Each drive wheel of a small indoor robot is pressed down by a coil spring. This part keeps the spring upright and limits the wheel's travel.

Measure everything downwards from the underside of the plate above. The plate is 4 mm thick with a 6.6 mm hole, and the part hangs from it. The spring is 17 mm inside and reaches from the plate to the wheel's arm, at 98 mm in normal ride. The arm is 8 mm thick there, has a slot of 10 × 18 mm for this part, and tilts 6.5 degrees each way.

Two rubber stops must be held on the part. The upper one is a tube 15 mm outside, 7.8 inside and 14 long, with its lower end at 82 mm. The lower one is a washer of 18 × 7.8 × 3 mm, with its top at 122.2 mm and a steel washer beneath it.

The upper stop pushes up with 250 N at most, the lower one pulls down with 40 N. Yearly need: 3,000.

Two diameters do the work. The upper part is 14 mm thick, which leaves 1.5 mm all round inside the 17 mm spring. The lower part is 8 mm, with 1 mm on either side in the arm's 10 mm slot, and it grips the two 7.8 mm rubber bores.

The step between them lies 68 mm below the plate. The 14 mm long buffer backs against it, so its free end comes to 82 mm as asked. The lower shoulder lies at 125.2 mm, level with the underside of the rubber washer, and the steel washer is clamped against it.

Both ends carry 13 mm of M6. The top shoulder bears on the plate round its 6.6 mm hole, so the buffer's 250 N goes straight into the plate and not through the thread.

It is a plain turned part in free-cutting steel 11SMnPb30, zinc plated. Two flats, 12 mm across and 10 mm long near the top, hold it while the upper nut is tightened, before the spring goes on. The spring then hides them, so the lower nut is tightened against a spanner on the upper one, which can only tighten that further.

The model, in CadQuery:

```python
"""Spring rod. M6 at both ends; its step backs the buffer.
Z = 0 is its lower shoulder, and Z points up; the underside of the plate above lies at Z = ROD_L, 125.2 mm.
The constants that end in _Z are heights above the floor."""

import math
import cadquery as cq

SIDES = (1, -1)  # the flats at +Y and -Y
CHASSIS_Z = 68
CHASSIS_T = 8
PILLAR_L = 90
CHASSIS_TOP = CHASSIS_Z + CHASSIS_T
TOP_Z = CHASSIS_TOP + PILLAR_L
PIVOT_Y = -90
PIVOT_Z = 44
SWING = 6.5
NOSE_Z = 68
NOSE_T = 8
ROD_Y = 44
ROD_D = 8
ROD_BODY = 14
BUFFER_D = 15
BUFFER_L = 14
STOP_WASHER_D = 18
REBOUND_T = 3
BUFFER_Z = PIVOT_Z + (ROD_Y - PIVOT_Y + BUFFER_D / 3) * math.tan(math.radians(SWING)) + (NOSE_Z - PIVOT_Z) / math.cos(math.radians(SWING))
DROOP_Z = PIVOT_Z - (ROD_Y - PIVOT_Y + STOP_WASHER_D / 2) * math.tan(math.radians(SWING)) + (NOSE_Z - NOSE_T - PIVOT_Z) / math.cos(math.radians(SWING))
ROD_Z = DROOP_Z - REBOUND_T  # the spring rod's lower shoulder


def turned(profile):
    """The profile (radius, height) turned about Z."""
    return cq.Workplane("XZ").polyline(profile).close().revolve(360, (0, 0, 0), (0, 1, 0))


def threaded_end(d, end_d, end_l, place, way):
    """Half of a stud's end, from the bar to its tip; the shoulder lies at place."""
    return [(r, place + way * z) for r, z in ((d / 2, -0.2), (d / 2 - 0.2, 0), (end_d / 2, 0), (end_d / 2, end_l - 0.7), (end_d / 2 - 0.7, end_l))]


def spanner_flats(across, z0, z1):
    depth = 20 - across / 2
    return (
        cq.Workplane("XY", origin=(0, 0, z0))
        .pushPoints([(0, way * (across + depth) / 2 + way * 0) if depth == 0 else (0, way * (across / 2 + depth / 2)) for way in SIDES])
        .rect(40, depth)
        .extrude(z1 - z0)
    )


ROD_L, ROD_ENDS, ROD_STEP = TOP_Z - ROD_Z, 13, BUFFER_Z + BUFFER_L - ROD_Z
ROD_FLATS = (12, ROD_L - 14, ROD_L - 4)
ROD_HALVES = [threaded_end(ROD_BODY, 6, ROD_ENDS, 0, -1)[::-1], threaded_end(ROD_BODY, 6, ROD_ENDS, ROD_L, 1)]
ROD_SHANK = [(ROD_D / 2 - 0.2, 0), (ROD_D / 2, 0.2), (ROD_D / 2, ROD_STEP), (ROD_BODY / 2 - 0.5, ROD_STEP), (ROD_BODY / 2, ROD_STEP + 0.5)]

guide = turned([(0, -ROD_ENDS), *ROD_HALVES[0][:3], *ROD_SHANK, *ROD_HALVES[1], (0, ROD_L + ROD_ENDS)])
guide = guide.cut(spanner_flats(*ROD_FLATS))

result = guide
```
